Needed 250 times a year: the rotating core of a flat 5,000 rpm motor in a prosthetic hand, which carries the magnets and drives a strain-wave gear with about 0.1 Nm at most. Taking the gear's seating face as datum, the wave generator sits above it with an 11 mm bore and four M2 screws on an 8.5 mm radius; two 4 x 7 x 2.5 mm ball bearings lie 5.8 to 8.3 mm below and 8.5 to 11 mm above; the magnet ring, 22.4 mm in bore and 6 mm long, starts 1.6 mm below. A fixed brake coil of 19 mm outside diameter rises to 3.5 mm below the datum within the magnet ring, its armature's hub has a 4.85 mm bore, and a sensor magnet's holder has a 1.97 mm stem 2.5 mm long for the lower end.

Magnets outside and brake inside call for a bell on a shaft. I make both in one piece, so the magnet seat and both journals share an axis without a joint. Steel is needed because the bell also closes the magnets' flux path. Its skirt therefore runs to the magnet ring's lower end, 7.6 mm below the datum. A skirt that stopped level with the lower bearing's shoulder, 5.8 mm below, would leave the journal free for turning, but 1.8 mm of the ring's 6 mm would have no steel behind it.

The shaft is 4.8 mm thick between 4 mm journals, which gives each bearing a shoulder and fits the brake's hub. The bell's 22.36 mm outside leaves a bonding gap for the magnet ring, and a lip sets the ring's height. Inside, 20 mm clears the coil by 0.5 mm a side, which leaves a wall of 1.2 mm.

The web is 2 mm thick, enough for five turns of M2 thread. A 10.97 mm pilot centres the wave generator, so its screws only clamp. A 2 mm reamed hole in the lower end takes the magnet holder's stem.

Both ends are turned. The skirt surrounds most of the lower journal, so the deep ring-shaped hollow and the journal are turned together. The web is then tapped.

CAD program (build123d, mm):

```python
"""Rotor shaft. Shaft and bell in one: the magnet ring outside, the brake inside. The gear's seating face, the brief's datum, lies at z = -5"""

import math
from collections import namedtuple
from build123d import *

Z = Vector(0, 0, 1)
CUT = Mode.SUBTRACT
BEARING_PRESS = 0.01
RUN = 0.03
LEAD_IN = 0.3
PITCH = {1.6: 0.35, 2: 0.4, 2.5: 0.45, 3: 0.5, 4: 0.7, 6: 1}  # ISO 261 coarse
ROTOR_RING, ROTOR_Z, ROTOR_WEB, ROTOR_SCREW_R = (26.4, 22.4), (-12.6, -6.6), (-7, -5), 8.5
ROTOR_BEARING = (4, 7, 2.5)
ROTOR_BEARINGS = (-13.3, 3.5)
CARRIER_STEM = (2, 2.5)
BRAKE = (19, 9.4, 5.5)
FLEX_PILOT = 11


def polar(r, angle, centre=(0, 0)):
    x, y, *_ = centre
    return x + r * math.cos(math.radians(angle)), y + r * math.sin(math.radians(angle))


def point(frame, *p):
    return (frame * Pos(*p)).position


def heading(frame, v):
    return point(frame, v) - frame.position


def facing(at, way):
    """A frame at that point with its z along that way."""
    return Location(Plane(at, z_dir=way))


Bore = namedtuple("Bore", "at way d depth kind sink through")


def reamed(at, way, d, depth, through=True, lead_in=LEAD_IN):
    return Bore(Vector(at), way, round(d, 2), depth, "ream", lead_in and d + 2 * lead_in, through)


def tapped(at, way, d, depth, through=False):
    return Bore(Vector(at), way, d, depth, "tap", 0, through)


def pilot(hole):
    """Diameter and full depth of the drill that goes first."""
    if hole.kind == "tap":
        return round(hole.d - PITCH[hole.d], 2), hole.depth + 2 * PITCH[hole.d]
    return (round(hole.d - 0.2, 1), hole.depth + 0.6) if hole.kind == "ream" else (hole.d, hole.depth)


def cut_holes(holes):
    for hole in holes:
        d, deep = pilot(hole)
        r, mouth = hole.d / 2, max(hole.sink - hole.d, 0) / 2
        line = [(0, 0), *([(r + mouth, 0)] if mouth else []), (r, mouth), (r, hole.depth)]
        if not hole.through and d < hole.d:
            line += [(d / 2, hole.depth), (d / 2, deep)]
        spin(line + [(0, hole.depth if hole.through else deep + 0.18 * d)], facing(hole.at, hole.way), CUT)


def spin(line, at=Location(), mode=Mode.ADD):
    """Revolves a closed line of (radius, z)."""
    face = Face(Wire.make_polygon([(r, 0, z) for r, z in line]))
    revolve(at * face, Axis(at.position, heading(at, Z)), mode=mode)


ROTOR_ENDS, ROTOR_SKIRT = (ROTOR_BEARINGS[0], ROTOR_BEARINGS[1] + ROTOR_BEARING[2]), ROTOR_Z[0]  # the skirt backs the whole magnet ring
ROTOR_JOURNAL, ROTOR_BELL = (ROTOR_BEARING[0] + BEARING_PRESS / 2) / 2, (ROTOR_RING[1] - 0.04) / 2
ROTOR_LINE = [(0, ROTOR_ENDS[0]), (ROTOR_JOURNAL - 0.2, ROTOR_ENDS[0]), (ROTOR_JOURNAL, ROTOR_ENDS[0] + 0.2), (ROTOR_JOURNAL, ROTOR_ENDS[0] + ROTOR_BEARING[2]),
              (2.4, ROTOR_ENDS[0] + ROTOR_BEARING[2]), (2.4, ROTOR_WEB[0]), (BRAKE[0] / 2 + 0.5, ROTOR_WEB[0]), (BRAKE[0] / 2 + 0.5, ROTOR_SKIRT),
              (ROTOR_BELL, ROTOR_SKIRT), (ROTOR_BELL, ROTOR_Z[1]), (ROTOR_BELL + 1, ROTOR_Z[1]), (ROTOR_BELL + 1, ROTOR_WEB[1]),
              ((FLEX_PILOT - RUN) / 2, ROTOR_WEB[1]), ((FLEX_PILOT - RUN) / 2, -2.3), ((FLEX_PILOT - RUN) / 2 - LEAD_IN, -2), (2.4, -2), (2.4, ROTOR_BEARINGS[1]),
              (ROTOR_JOURNAL, ROTOR_BEARINGS[1]), (ROTOR_JOURNAL, ROTOR_ENDS[1] - LEAD_IN), (ROTOR_JOURNAL - LEAD_IN, ROTOR_ENDS[1]), (0, ROTOR_ENDS[1])]
ROTOR_HOLES = [tapped((*polar(ROTOR_SCREW_R, 90 * k), ROTOR_WEB[1]), -Z, 2, ROTOR_WEB[1] - ROTOR_WEB[0], True) for k in range(4)]
CARRIER_SEAT = reamed(Z * ROTOR_ENDS[0], Z, CARRIER_STEM[0], CARRIER_STEM[1] + 0.3, False, 0.2)
line = ROTOR_LINE
holes = [*ROTOR_HOLES, CARRIER_SEAT]

with BuildPart() as piece:
    spin(line)
    cut_holes(holes)

result = piece.part
```
